- Joins a gripper plate to a robot: it is pulled by a rotating ring and also locates the plate sideways.
- Datum: the plate's face, from which the pin stands out.
- In the aluminium plate: a seat 20 H7, 9 mm deep, with an M6 thread beyond it. The gripper side is closed.
- The ring is of 450 HB steel, with a 23.5 mm entry and a 15.5 mm slot. Its 12° ramps end at an underside 6.1 mm from the datum, and the pin's shoulder should meet it with 0.03 mm of overlap, to which coats and the screw's pull add 0.05 mm.
- Beyond the ring, from 6.3 to 27.3 mm, lies a bore that measures 19.97 mm after coating; play about 0.03 mm.
- Plates are offered up by hand, often cocked.
- Loads: 2,515 N pull, and 2,381 N sideways at 9.4 mm from the datum.
- 3,000 a year.

Hard ramps and a close bore call for a hard, ground pin: stainless 420, turned, hardened and ground.

The head is 19.94 mm, for 0.03 mm of play. It fits only on a 3.3 mm land, then falls away by 0.3 mm on the radius, so that a cocked plate doesn't wedge. A 9 mm nose tapers to 14 mm and finds the bore. The pin stands out 25 mm, 2.3 mm short of the bore's end.

The neck is 14.5 mm, 0.5 mm clear on each side of the slot. Sideways load bends it with 2,381 × 9.7 / 286 = 81 MPa, and pull on one edge of the head adds up to 2,515 / 131 + 2,515 × 9.5 / 286 = 103 MPa. Together that is low for this steel. The shoulder lies 6.07 mm from the plate, and its edge is bevelled at 15° to ride up the ramps.

The foot is 20.03 mm and pressed in 8.7 mm high, so that it doesn't rock. An M6 screw enters through the nose, its head sunk in an 11.2 mm counterbore, which leaves the gripper side closed.

The part in CadQuery (millimetres):

```python
"""Lock pin. Its foot lies on z = 0."""

import math
import cadquery as cq

M6_CLEAR = 6.6
PLATE_T = 25
PIN_BORE_D = 20
PIN_HEAD_D = PIN_BORE_D - 0.06  # the bore's hard coat takes up 0.03 of this play
PIN_LAND, PIN_CROWN = 3.3, 0.3  # the head fits on a short land and falls away beyond it, so that a cocked tool doesn't wedge
PIN_NECK_D = 14.5
PIN_SEAT_D, PIN_SEAT_DEPTH = 20, 9  # H7
PIN_FOOT_D, PIN_FOOT_H = PIN_SEAT_D + 0.03, PIN_SEAT_DEPTH - 0.3  # pressed in, so that the rated torque doesn't rock it
PIN_FOOT_LEAD, PIN_FOOT_EDGE = 0.8, 0.3
PIN_PROUD, PIN_NOSE, PIN_TIP_D = 25, 9, 14
PIN_EDGE, PIN_EDGE_ANGLE = 0.5, 15  # the edge under the head, which rides up the ring's ramps
PIN_NECK_ROOT = 0.5
PIN_CBORE_D, PIN_CBORE_DEPTH, PIN_CBORE_ROOT = 11.2, 9, 0.6
RING_T = 5.8
RING_PLAY = 0.2  # between ring and body; locking pulls the ring against the lip, so the tool has none of it
RING_BEND = 0.08  # within 0.04: the lip, the ring, the pins' shoulders and their seats are each gauged
CLAMP_COATS = 0.04  # the share of that bend which the coats on lip and ring give
PIN_SQUEEZE = 0.01  # and the share by which its screw draws a pin down
COLLAR_LIP = 5
PILOT_DEPTH = 2.5
PILOT_H = PILOT_DEPTH + RING_T + RING_PLAY
COLLAR_T = PILOT_H + COLLAR_LIP
FACE_GAP = 0.3  # the plate sits on the collar by a land in its recess, and its face stands clear of the ring
LAND_DEPTH = COLLAR_LIP - FACE_GAP
FLOOR_Z = PLATE_T - PILOT_DEPTH
RING_Z = PLATE_T + RING_PLAY
DOCKED_Z = FLOOR_Z + COLLAR_T - LAND_DEPTH
NECK_GAP = DOCKED_Z - RING_Z - (RING_BEND - CLAMP_COATS - PIN_SQUEEZE)  # the heads are drawn into the ring that they bend


def rounds(body, d):
    """The circular edges of that diameter, from the lowest up."""
    return body.edges("%CIRCLE").filter(lambda e: abs(2 * e.radius() - d) < 0.01).sort(lambda e: e.Center().z)


PIN_L = PIN_SEAT_DEPTH + PIN_PROUD
PIN_SHOULDER_Z = PIN_SEAT_DEPTH + NECK_GAP
PIN_EDGE_RISE = PIN_EDGE * math.tan(math.radians(PIN_EDGE_ANGLE))
PIN_HEAD = [(PIN_HEAD_D / 2 - PIN_EDGE, PIN_SHOULDER_Z), (PIN_HEAD_D / 2, PIN_SHOULDER_Z + PIN_EDGE_RISE),
            (PIN_HEAD_D / 2, PIN_SHOULDER_Z + PIN_LAND), (PIN_HEAD_D / 2 - PIN_CROWN, PIN_L - PIN_NOSE)]

foot, neck = PIN_FOOT_D / 2, PIN_NECK_D / 2
pin = (
    cq.Workplane("XZ")
    .polyline([
        (0, 0), (foot - PIN_FOOT_EDGE, 0), (foot, PIN_FOOT_LEAD), (foot, PIN_FOOT_H), (neck, PIN_FOOT_H),
        (neck, PIN_SHOULDER_Z), *PIN_HEAD, (PIN_TIP_D / 2, PIN_L), (0, PIN_L)])
    .close()
    .revolve(360, (0, 0, 0), (0, 1, 0))
)
pin = rounds(pin, PIN_NECK_D).fillet(PIN_NECK_ROOT)
pin = (
    pin.faces(">Z").workplane(origin=(0, 0, PIN_L))
    .cboreHole(M6_CLEAR, PIN_CBORE_D, PIN_CBORE_DEPTH)
)
pin = rounds(pin, PIN_CBORE_D).first().fillet(PIN_CBORE_ROOT)

result = pin
```
